Two uprights tie the rear rail of a drone's tank cradle to the body above it. Each stands on the end of a 6 mm sleeve, flush with the top of an 18 mm rail, and reaches up to the underside of a 3 mm body plate, 168 mm higher. An M4 bolt comes up through the sleeve and projects 9 mm above it. From above, another M4 screw projects 8 mm below the plate. Measured from the upright's axis, the tank's rear wall is 13 mm away on one side and its filler spout 11 mm away on another. Allow 400 N, push or pull, for a hard landing. The area is wetted by spray. Make 600 a year.

The stay is a plain strut between two screws, so solid bar is the simplest form. I saw 10 mm round 6061-T6 to 168 mm, tap both ends M4 and anodise it. Nothing else is machined.

The diameter follows from the threads. It leaves 3 mm of metal round each M4 and a shoulder that covers the 6 mm sleeve below. It also keeps 8 mm clear of the tank's wall and 6 mm of the spout. The weakest section is at the threaded ends, about 66 mm², where 400 N gives 6 MPa. As a strut it would buckle only at around 12 kN.

Both holes are 13 mm deep. The lower bolt enters by 9 mm and the upper screw by 8 mm, two diameters or more, and neither reaches the bottom of its hole before it clamps.

The part in CadQuery (millimetres):

```python
"""Tank stay."""

import cadquery as cq

PLATE_T, BODY_GAP, DECK_Z = 3, 44, 455
TOP_Z = DECK_Z - PLATE_T
FLOOR_Z = TOP_Z - BODY_GAP
BELLY_Z = FLOOR_Z - PLATE_T
LEG_D = 18
RAIL_Z = 228
STAY_D = 10
STAY_L = BELLY_Z - RAIL_Z - LEG_D / 2
STAY_THREAD = 13

stay = (
    cq.Workplane("XY")
    .circle(STAY_D / 2)
    .extrude(STAY_L)
    .faces("<Z")
    .workplane()
    .hole(4, STAY_THREAD)
    .faces(">Z")
    .workplane()
    .hole(4, STAY_THREAD)
)

result = stay
```
